A chain drive on each hip of a walking robot lies open at the front. Close it, and give two plastic domes something to stand on. Measure u from the large sprocket's axis toward the motor and v across.

- The plate behind has a flat rim, rounded with a 50 mm radius at u = 0 and 38 mm at u = 125, and M3 threads at (36, ±43.8) and (100, ±37).
- The sprockets' screw heads end 0.3 mm behind that rim's face, so nothing may stand out at the back.
- Each dome has one M4 screw, at u = 0 and u = 125. It stops 5 mm ahead of the rim's face.
- The lower dome has two M3 screws more, at (70.3, 36.9) and (88.4, 36.7). On the other hip their v is negative.
- The domes carry only themselves and an occasional knock.

Six a year, three for each side.

Nothing here needs depth, so a flat sheet does the job: 4 mm of 6061, cut by laser to the rim's own outline, then drilled and tapped in a jig.

The two hips are mirror images. I make the sheet alike on both sides of its centre line, with threads for the lower dome's extra screws at +v and −v. One piece then serves both hips, and two threads stay empty. In 4 mm an M3 thread has eight turns.

The M4 screws can't be allowed to reach the sprockets. Two 7.1 mm holes take clinched standoffs that lie flush at the back and stand forward, so the screws find their thread ahead of the sheet.

Between the shafts the sheet stays closed. A 50 mm opening halfway would take out about 21 g, but the domes wouldn't cover all of it. On the side without the lower dome's extra screws, a gap up to about 11 mm wide stays open between them, and through it a fingertip could reach the chain, which would run along the opening's edge about 1 mm behind the sheet.

The part in FreeCAD (millimetres):

```python
"""Chain guard. Closes the roll plate and carries both domes"""

import math

import FreeCAD as App
import Part
from FreeCAD import Vector

CLEAR = {3: 3.4, 4: 4.5, 5: 5.5, 6: 6.6, 8: 9, 10: 11, 12: 13.5}  # ISO 273
CENTRES = 123.5
TAKE_UP = (-1, 4)  # the motor slides so far in its slots: enough for a chain that has worn 1.7 % longer
MOTOR_MID = CENTRES + sum(TAKE_UP) / 2  # plates and covers are centred here
ROLL_MOTOR_ANGLE = 20
GUARD_T = 4
DOME_NUT_D = 7.1


def polar(r, angle, x=0, y=0):
    return x + r * math.cos(math.radians(angle)), y + r * math.sin(math.radians(angle))


def hull(*circles):
    """The face that a band makes round circles (u, v, radius), which are listed anticlockwise."""
    ways = []
    for (u0, v0, r0), (u1, v1, r1) in zip(circles, circles[1:] + circles[:1]):
        ways.append(math.degrees(math.atan2(v1 - v0, u1 - u0) - math.acos((r0 - r1) / math.hypot(u1 - u0, v1 - v0))))
    edges = []
    for k, (u, v, r) in enumerate(circles):
        a, (u1, v1, r1) = ways[k - 1], circles[(k + 1) % len(circles)]
        sweep = (ways[k] - a) % 360
        edges.append(Part.Arc(*[Vector(*polar(r, a + sweep * t, u, v), 0) for t in (0, 0.5, 1)]).toShape())
        edges.append(Part.LineSegment(Vector(*polar(r, ways[k], u, v), 0), Vector(*polar(r1, ways[k], u1, v1), 0)).toShape())
    return Part.Face(Part.Wire(edges))


def drilled(points, d, depth):
    return [Part.makeCylinder(d / 2, depth, Vector(x, y, 0)) for x, y in points]


GUARD_SCREWS = [(36, -43.8), (36, 43.8), (100, -37), (100, 37)]  # in the drive's axes
TAIL_SCREWS = [(-16, 64), (-22, 47)]
DOME_NUTS = [(0, 0), (MOTOR_MID, 0)]


def guard_outline():
    return hull((0, 0, 50), (MOTOR_MID, 0, 38))


part = guard_outline().extrude(Vector(0, 0, GUARD_T))
holes = drilled(GUARD_SCREWS, CLEAR[3], GUARD_T)
holes += drilled(DOME_NUTS, DOME_NUT_D, GUARD_T)
for x, y in [polar(math.hypot(*p), math.degrees(math.atan2(*p)) - ROLL_MOTOR_ANGLE) for p in TAIL_SCREWS]:
    holes += drilled([(MOTOR_MID - x, -y), (MOTOR_MID - x, y)], 3, GUARD_T)  # M3, for the left or the right dome's tail

result = part.cut(holes)
Part.show(result)
```
